Where a robot joint's harness leaves its steel wire tube, three cores of about 2 mm twist by up to a full turn each way and must not rub on a metal edge. From the outer face of the output flange inwards, there is a 17.5 mm hole through a 1.2 mm lip, then a 20 mm pocket, which the tube's flat head closes at 3.5 mm; the tube's bore is 12 mm, the harness pulls only lightly, and 600 guards are needed a year.

The cores slide as they twist, so I choose acetal, which is slippery and turns cleanly from bar. The pocket can hold the piece by itself: a Ø19.8 collar, 2.2 thick, lies between the lip and the tube's head with 0.1 mm of end play, and needs no glue or screw. The Ø17.3 neck passes the lip and stands 1 mm out of the flange, so that the cores can't reach the flange's edge.

The bore is 11.5 mm. Even when the bush sits 0.1 off centre in its pocket, its wall still stands inside the tube's 12 mm bore, and the cores touch plastic before steel. The mouth, where they bend away, has a 1.5 mm radius.

The part in FreeCAD (millimetres):

```python
"""Large cable bush. The flange's outer face, round the 17.5 mm hole, is at z = -49.5; z runs inwards, toward the wire tube."""

import math
import FreeCAD as App
import Part
from FreeCAD import Vector

EDGE = 0.3
GAP = 0.5  # between pieces that pass each other
BUSH_LIP, BUSH_OUT, BUSH_PLAY, BUSH_ROUND = 1.2, 1, 0.2, 1.5  # cable bush


class JointSize:
    """The levels of a joint. z runs from the crossing of barrel and branch toward the cap, x along the branch."""

    def __init__(self):
        self.band_top = self.end - GAP
        self.seam = self.band_top - self.band_wide - self.strip
        self.socket_deep = self.spigot_long + GAP
        self.disc_top = self.seam + self.socket_deep + self.disc_t
        self.hub_z = self.disc_top + 1
        self.tube_z = self.hub_z - 2
        self.head_room, self.bush_hole = self.boss_bore + 4, self.boss_bore + 1.5


class Large(JointSize):
    end = -49.5
    band_wide, strip = 7, 4
    spigot_long = 11
    disc_t = 4.5
    boss_bore = 16
    tube_bore = 12


LARGE = Large()


def half_section(j):
    """The face that is revolved about z."""
    floor = j.seam + j.socket_deep
    hole, neck, collar = (d / 2 for d in (j.tube_bore - GAP, j.bush_hole - BUSH_PLAY, j.head_room - BUSH_PLAY))
    low, top = floor - BUSH_OUT, j.tube_z - BUSH_PLAY / 2
    lip = floor + BUSH_LIP
    outline = Part.makePolygon([Vector(r, 0, z) for r, z in (
        (hole + BUSH_ROUND, low),
        (neck - EDGE, low),
        (neck, low + EDGE),
        (neck, lip),
        (collar - EDGE, lip),
        (collar, lip + EDGE),
        (collar, top),
        (hole, top),
        (hole, low + BUSH_ROUND),
    )])
    middle = BUSH_ROUND * (1 - math.sqrt(0.5))
    mouth = Part.Arc(
        Vector(hole, 0, low + BUSH_ROUND),
        Vector(hole + middle, 0, low + middle),
        Vector(hole + BUSH_ROUND, 0, low),
    ).toShape()
    return Part.Face(Part.Wire(outline.Edges + [mouth]))


j = LARGE

result = half_section(j).revolve(Vector(0, 0, 0), Vector(0, 0, 1), 360)
Part.show(result)
```
